This is the standing part of a wood lathe's live centre. It sits in the tailstock quill and carries the bearing in which the nose turns.

Datum: the bearing's front face; distances run backwards.
- Bearing: 28 mm outside, 12 wide, corners R0.3. The outer ring must not be squeezed. Rear seal and inner ring, within 25.4 mm diameter, must touch nothing.
- Quill: Morse taper 2, 17.780 mm at the gauge line, 0.04995 per mm on diameter. Gauge line at 20.5 mm.
- Rear closure: M10 × 1 plug, 8 mm of thread, 14 mm collar 3 mm thick. The collar's outer face lies at 83 mm and takes 1,000 N from the ejector.
- A 3.5 mm rod must pass from the rear to the bearing.

Loads: 1,500 N of thrust through the outer ring; 150 N sideways, 21.3 mm ahead of the datum. At most 38 mm across. Dusty workshop. 4,000 a year.

Seat and taper must run true to each other, so I make them in one piece: C45 turned from bar in two set-ups, hardened, then ground on taper, outside, seat and shoulder. A 60 degree centre seat at each end of the bore carries it while taper and outside are ground.

The seat is 28.02 mm, a slip fit for retaining compound, so the outer ring is not squeezed. A 28.5 mm relief lets the wheel reach the shoulder. A recess of 25.5 mm, 0.5 deep, clears the seal and inner ring.

At 33 mm outside, the wall is 2.25 mm at the relief. The floor behind the recess is 3 mm thick and bends at about 80 MPa under 1,500 N. The 17.6 mm neck gives the wheel run-out, with R0.8 at its root.

The bore is 9 mm, which passes the rod and is the tapping size for M10 × 1. The thread runs 12 mm deep, and the shank ends flat at 80 mm for the collar.

The part in FreeCAD (millimetres):

```python
"""Body. The origin lies on the axis at the bearing's front face; +Z points forwards, so distances backwards are negative z."""

from math import radians, tan
import FreeCAD as App
import Part
from FreeCAD import Vector

GAUGE_D = 17.78
TAPER = 0.04995  # on the diameter
GAUGE_AHEAD = 5
GAUGE_BEHIND = 62.5  # with the plug; 64 at most, and a quill ejects from 62
TAPER_CHAMFER = 0.4
NECK_D, NECK_L, NECK_R, NECK_ANGLE = 17.6, 1, 0.8, 30  # run-out for the wheel
THREAD_D, PITCH, THREAD_L = 10, 1, 12  # M10 x 1 for the plug
BORE_D = THREAD_D - PITCH  # passage for a knock-out rod
CENTRE_D, CENTRE_ANGLE = 11, 30  # 60 degree seats for the grinder's centres
BEARING_D = 28
BEARING_W = 12
HOUSING_D, HOUSING_L, HOUSING_CHAMFER = 33, 15.5, 0.5
SEAT_D, SEAT_CHAMFER = BEARING_D + 0.02, 0.3  # H7, a slip fit filled with retaining compound
SEAT_RELIEF_D, SEAT_RELIEF_W = 28.5, 1.5
RECESS_D, RECESS_DEPTH = 25.5, 0.5  # clears seal and inner ring
PLUG_H = 3
GAUGE_Z = -HOUSING_L - GAUGE_AHEAD
SHANK_END = GAUGE_Z - GAUGE_BEHIND + PLUG_H
RECESS_Z = -BEARING_W - RECESS_DEPTH
NECK_Z = -HOUSING_L - NECK_L


def slope(angle):
    return tan(radians(angle))


def taper_d(z):
    return GAUGE_D + TAPER * (z - GAUGE_Z)


TAPER_START = NECK_Z - (taper_d(NECK_Z) - NECK_D) / 2 / slope(NECK_ANGLE)


def circle_at(part, d, z):
    """The round edge of diameter d at height z."""
    return [e for e in part.Edges if isinstance(e.Curve, Part.Circle)
            and abs(2 * e.Curve.Radius - d) < 1e-3 and abs(e.Curve.Center.z - z) < 1e-3]


# Half section as (diameter, z)
section = [
    (taper_d(SHANK_END), SHANK_END),
    (taper_d(TAPER_START), TAPER_START),
    (NECK_D, NECK_Z),
    (NECK_D, -HOUSING_L),
    (HOUSING_D, -HOUSING_L),
    (HOUSING_D, 0),
    # Bearing seat, its relief and the recess behind it
    (SEAT_D, 0),
    (SEAT_D, -BEARING_W + SEAT_RELIEF_W),
    (SEAT_RELIEF_D, -BEARING_W + SEAT_RELIEF_W),
    (SEAT_RELIEF_D, -BEARING_W),
    (RECESS_D, -BEARING_W),
    (RECESS_D, RECESS_Z),
    # Through bore with a centre seat at each end, and the plug's thread
    (CENTRE_D, RECESS_Z),
    (BORE_D, RECESS_Z - (CENTRE_D - BORE_D) / 2 / slope(CENTRE_ANGLE)),
    (BORE_D, SHANK_END + THREAD_L),
    (THREAD_D, SHANK_END + THREAD_L),
    (THREAD_D, SHANK_END + (CENTRE_D - THREAD_D) / 2 / slope(CENTRE_ANGLE)),
    (CENTRE_D, SHANK_END),
]
points = [Vector(d / 2, 0, z) for d, z in section]
profile = Part.Face(Part.makePolygon(points + points[:1]))
body = profile.revolve(Vector(0, 0, 0), Vector(0, 0, 1), 360)

body = body.makeFillet(NECK_R, circle_at(body, NECK_D, -HOUSING_L))
body = body.makeChamfer(HOUSING_CHAMFER, circle_at(body, HOUSING_D, 0) + circle_at(body, HOUSING_D, -HOUSING_L))
body = body.makeChamfer(TAPER_CHAMFER, circle_at(body, taper_d(SHANK_END), SHANK_END))
body = body.makeChamfer(SEAT_CHAMFER, circle_at(body, SEAT_D, 0))

result = body
Part.show(result)
```
